All supplies enter a robot arm through a plate at the back of its base. Positions are (height above the table, offset from the middle).

- Base face: from height 5 up to height 187, 66 to either side. Its opening runs from 20 to 172 in height and 52 to either side.
- M4 threads at (16, ±57), (96, ±58) and (176, ±57); a gasket lies between.
- Power socket: shell 44, flange 51 square, four M3 screws 39.7 apart.
- Signal socket: shell 35, flange 41 square, four M3 screws 31.8 apart.
- Air union: 12 mm thread, hexagon 14.
- A door, 74 high and 104 wide, with M3 screws at ±33 and ±47.5 from its middle. A circuit board 54 × 84 on its back must pass through.
- An M5 earth screw.
- Users push and pull heavy plugs; coolant mist outside.
- 300 a year.

The plate has many openings but no bends, so it is laser cut from 5052-H32. It is 5 mm thick, which gives an M3 thread ten turns. Sockets and door then screw straight into it, with no loose nuts behind, and it stays stiff when plugs are pulled.

Its outline is 178 × 129 mm, inside the base's face. The door takes the upper part, round an opening of 58 × 88 mm that leaves the board 2 mm on every side. Below it the two sockets stand side by side at height 66, with 8 mm between their flanges. Air union and earth screw are lowest, at height 30.

The earth screw has a tapped hole, so it makes contact through its thread. Toothed washers can cut through the paint that protects the rest of the plate. Tumbling breaks the cut edges.

The model, in OpenSCAD:

```openscad
// Connector plate.

$fn = 96;

PANEL_SCREWS = [[16, 57], [96, 58], [176, 57]];  // mirrored in y
PANEL_SCREW_HOLE = 4.5;  // clearance for M4
PANEL_THICK = 5;
PANEL_OUTLINE = [7, -64.5, 185, 64.5, 6];  // x0, y0, x1, y1, corner radius
POWER_AT = [66, -26];
POWER_SOCKET = [44, 39.7];  // shell, hole spacing: MIL-DTL-5015 size 28
SIGNAL_AT = [66, 28];
SIGNAL_SOCKET = [35, 31.8];  // size 22
AIR_AT = [30, -38];
AIR_HOLE = 12;
EARTH_AT = [30, 28];
EARTH_HOLE = 5;
DOOR_AT = [134, 0];
DOOR_HOLE = [-29, -44, 29, 44, 4];
DOOR_SCREWS = [[-33, 47.5], [33, 47.5]];  // mirrored in y
THREAD = 3;
eps = 0.5;

module oblong(b) {
    r = b[4];
    translate([b[0] + r, b[1] + r])
        offset(r = r)
            square([b[2] - b[0] - 2 * r, b[3] - b[1] - 2 * r]);
}

module disc(d, at = [0, 0]) {
    translate(at) circle(d = d);
}

module pairs(points, d) {
    for (p = points, s = [1, -1])
        disc(d, [p[0], s * p[1]]);
}

module socket(size, at) {
    translate(at) {
        disc(size[0] + 0.6);
        for (x = [-1, 1], y = [-1, 1])
            disc(THREAD, [x, y] * size[1] / 2);
    }
}

module panel_cutouts() {
    socket(POWER_SOCKET, POWER_AT);
    socket(SIGNAL_SOCKET, SIGNAL_AT);
    disc(AIR_HOLE + 0.4, AIR_AT);
    disc(EARTH_HOLE, EARTH_AT);
    translate(DOOR_AT) {
        oblong(DOOR_HOLE);
        pairs(DOOR_SCREWS, THREAD);
    }
    pairs(PANEL_SCREWS, PANEL_SCREW_HOLE);
}

difference() {
    linear_extrude(PANEL_THICK)
        oblong(PANEL_OUTLINE);
    translate([0, 0, -eps])
        linear_extrude(PANEL_THICK + 2 * eps)
            panel_cutouts();
}
```
